Flat aluminium plates, 10 or 12 mm thick and under 5 kg each, are threaded over a tubular aluminium mast and welded there. Something must hold each plate at its height and angle until the weld is made. The mast is 76 mm in diameter and has 8.2 mm holes right through it, one just under each plate and another, square to it, at the plate's mid-thickness. A plate's bore is 77.6 mm, with two opposite notches 8.4 mm wide that reach 48 mm from the axis. Four nibs in the bore centre it on the mast, with 0.15 mm of play. The locating piece stays in for good, in seawater. Three plates need two each, and two masts are built a year, so 12 are used a year.

A plain rod across the mast does both jobs. Under the plate it is a shelf; in the plate's notches it is a key that sets the angle. So one piece serves everywhere, and no welding jig is needed to space the plates. The rod doesn't level them, though: a plate can rock on it by about 2 degrees before its nibs touch the mast, which is 10 mm at 300 mm from the axis. Each plate is set square to the mast and tacked before it is welded.

The rod is 8 mm in diameter, which slides into the 8.2 mm holes by hand and has 0.2 mm on each side in the notches. At 94 mm long it stands out 9 mm on each side of the mast. Under a plate that gives 8 mm of support beyond the bore, ample for 5 kg, and in the notches it ends 1 mm short of their floors.

It is solid 6061, like mast and plates, so it can be caught by the weld and left in the sea without corroding its neighbours. It is sawn to length and deburred, as a burr would jam in the holes, and needs no other work.

The model, in FreeCAD:

```python
"""Mast peg."""

import FreeCAD as App
import Part
from FreeCAD import Vector

W = 8
LENGTH = 94

# each plate lies on one peg, and is clocked by another in its notches
result = Part.makeCylinder(W / 2, LENGTH, Vector(0, 0, 0), Vector(1, 0, 0))
Part.show(result)
```
